Two links join the cranks of a small hot-air engine to its piston and its displacer. One design should serve both places.

- Pins: 2 mm at both ends, 51.5 mm between centres. They run dry.
- Lower end: it works in a slot 0.9 mm wide, whose floor lies 2.6 mm from the pin's centre. The slot also keeps the link upright.
- Upper end: it hangs on a crank pin, with free space around it.
- The cranks have throws of 4 and 5 mm, so the link swings by up to 5.6° to each side.
- Load: 0.6 N, push and pull, at up to 180 turns a minute.
- Weight matters, since the engine lifts the link on every turn: 2 g at most.
- It is in full view.
- 40,000 a year.

The 0.9 mm slot calls for thin, flat stock, and 40,000 a year calls for a die. I blank the link from 0.8 mm stainless 304 and tumble it, which leaves 0.1 mm of play in the slot.

Both eyes are 2.15 mm, loose enough to turn freely on dry pins. The lower end is 4.2 mm wide, so it clears the slot's floor by 0.5 mm and still has 1 mm of metal around the hole, more than the sheet's thickness. The upper end has room and grows to 6.4 mm.

Between them, the link tapers to a waist of about 3 mm. Two holes of 3 and 2.5 mm lighten the wide part; the metal beside them adds up to nearly the width of the waist. The slot holds the lower end upright, but the upper eye can slide along its pin, so the length counts double for buckling. Thin as it is, the link buckles only above 20 N (π² × 193,000 MPa × 0.12 mm⁴ / (2 × 51.5)²), against a load of 0.6 N. It weighs about 1.5 g.

The part in OpenSCAD (millimetres):

```openscad
// Link. The crank pin's eye lies at the origin, the wrist pin's along +x.

$fn = 96;

LINK_L = 51.5;
LINK_T = 0.8;
LINK_HEAD_D = 6.4;
LINK_EYE_D = 4.2;
LINK_HOLE = 2.15;
LINK_BELLY = 5.1;
LINK_WAIST = 3;
LINK_WAIST_AT = 31;
LINK_BLEND = 30;
LINK_WINDOWS = [[7, 3], [13, 2.5]];  // below the crank pin, diameter

eps = 0.01;

// centre of the circle through three points
function arc_centre(a, b, c) =
    let (u = b - a, v = c - a, k = 2 * (u.x * v.y - u.y * v.x))
    a + [v.y * (u * u) - u.y * (v * v), u.x * (v * v) - v.x * (u * u)] / k;

function angle_of(v) = atan2(v.y, v.x);

function arc(centre, r, from, to, steps = 24) =
    [for (i = [0 : steps])
        let (a = from + (to - from) * i / steps)
        centre + r * [cos(a), sin(a)]];

// upper edge of the blade: belly arc, blend at the waist, straight to the eye
function blade_edge() =
    let (
        head = [0, LINK_HEAD_D / 2],
        waist = [LINK_WAIST_AT, LINK_WAIST / 2],
        eye = [LINK_L, LINK_EYE_D / 2],
        belly_c = arc_centre(head, [LINK_WAIST_AT / 2, LINK_BELLY / 2], waist),
        belly_r = norm(head - belly_c),
        along = (eye - waist) / norm(eye - waist),
        normal = [-along.y, along.x],
        // the blend touches the straight and the belly arc from outside
        q = waist + LINK_BLEND * normal - belly_c,
        t = -q * along + sqrt(pow(q * along, 2) - q * q + pow(belly_r + LINK_BLEND, 2)),
        blend_c = waist + LINK_BLEND * normal + t * along
    )
    concat(
        arc(belly_c, belly_r, angle_of(head - belly_c), angle_of(blend_c - belly_c)),
        // the first point already ends the belly arc
        [for (i = [1 : 24])
            let (
                from = angle_of(belly_c - blend_c),
                to = angle_of(-normal),
                a = from + (to - from) * i / 24
            )
            blend_c + LINK_BLEND * [cos(a), sin(a)]],
        [eye]
    );

module outline() {
    edge = blade_edge();
    polygon(concat(
        edge,
        [for (i = [len(edge) - 1 : -1 : 0]) [edge[i].x, -edge[i].y]]
    ));
    circle(d = LINK_HEAD_D);
    translate([LINK_L, 0]) circle(d = LINK_EYE_D);
}

module link() {
    difference() {
        linear_extrude(LINK_T) outline();
        for (h = concat([[0, LINK_HOLE], [LINK_L, LINK_HOLE]], LINK_WINDOWS))
            translate([h[0], 0, -eps])
                cylinder(d = h[1], h = LINK_T + 2 * eps);
    }
}

link();
```
